A meter wire is clamped to this part by an M4 screw, on top of a welded plastic housing. The part passes 5 A on to a coil lead inside. Datum: the housing's top face and its middle plane, which is also the seam between the two housing halves.
- Opening in the top: 13.4 mm along the seam, 10.6 mm across it.
- Four pockets run away from the seam, two into each half, 5.9 mm either side of the opening's centre. Each is 1.3 mm wide at the mouth, narrows by 1° a side, spans 3.35 to 6.95 mm below the top, and ends 12.2 mm from the seam.
- Screw torque 1.2 Nm, about 1.5 kN of pull.
- The lead is solid 1.4 mm wire, soldered on before fitting. It may come to either end of the part.
- Another insulated wire lies 13.6 mm below the top; keep over 1 mm clear.
- Quantity: 60,000 a year.

One piece must conduct, hold a thread and resist turning, and at this volume a progressive die can do all three. I choose C260 brass, 1.2 mm thick, because it draws well, and have it nickel plated.

It is a saddle: a 13 x 10 mm plate, flush with the housing, and two legs bent down. A thread in 1.2 mm of sheet would have under two pitches, so a collar is drawn down and tapped, giving 2.5 mm of M4.

Each leg has two wings, 24 mm across the pair and 3.5 mm high. The pockets narrow until they grip the wing tips by about 0.13 mm, so nothing rattles. At 1.2 Nm each wing carries 1,200 / (4 x 10) = 30 N.

The legs end 12 mm down, 1.6 mm above the wire below. A 1.8 mm eye, 9 mm down, takes the lead. Both legs have one, so the part fits either way round.

CAD program (CadQuery, mm):

```python
"""Terminal. A saddle with a tapped collar. Each leg is a solder tag with two wings, which carry the screw's torque into the shells."""

import cadquery as cq

TERMINAL_L = 13
TERMINAL_W = 10
TERMINAL_T, TERMINAL_R, COLLAR_H = 1.2, 1, 1.3  # the collar is drawn down and tapped ISO metric M4
WING_SPAN, WING_TOP, WING_H = 24, 3.4, 3.5  # below the terminal's face
TAG_END, TAG_R, EYE_D, EYE_DROP = 12, 0.6, 1.8, 9
THREAD = 4


def block(length, width, bottom, top):
    """A box between two heights on the centre line."""
    return cq.Workplane("XY", origin=(0, 0, bottom)).box(
        length, width, top - bottom, centered=(True, True, False)
    )


saddle = (
    block(TERMINAL_L, 2 * WING_SPAN, -2 * TAG_END, 0)
    .edges("|Y and >Z")
    .fillet(TERMINAL_R + TERMINAL_T)
)
inside = (
    block(TERMINAL_L - 2 * TERMINAL_T, 3 * WING_SPAN, -3 * TAG_END, -TERMINAL_T)
    .edges("|Y and >Z")
    .fillet(TERMINAL_R)
)
end = (
    block(2 * TERMINAL_L, TERMINAL_W, -TAG_END, TERMINAL_T)
    .union(block(2 * TERMINAL_L, WING_SPAN, -WING_TOP - WING_H, -WING_TOP))
    .edges("|X")
    .fillet(TAG_R)
)
collar = cq.Workplane("XY").circle((THREAD + TERMINAL_T) / 2).extrude(-(TERMINAL_T + COLLAR_H))
eyes = (
    cq.Workplane("YZ", origin=(0, 0, -EYE_DROP))
    .circle(EYE_D / 2)
    .extrude(TERMINAL_L, both=True)
)

result = (
    saddle.cut(inside)
    .intersect(end)
    .union(collar)
    .faces(">Z")
    .workplane(origin=(0, 0, 0))
    .hole(THREAD)
    .cut(eyes)
)
```
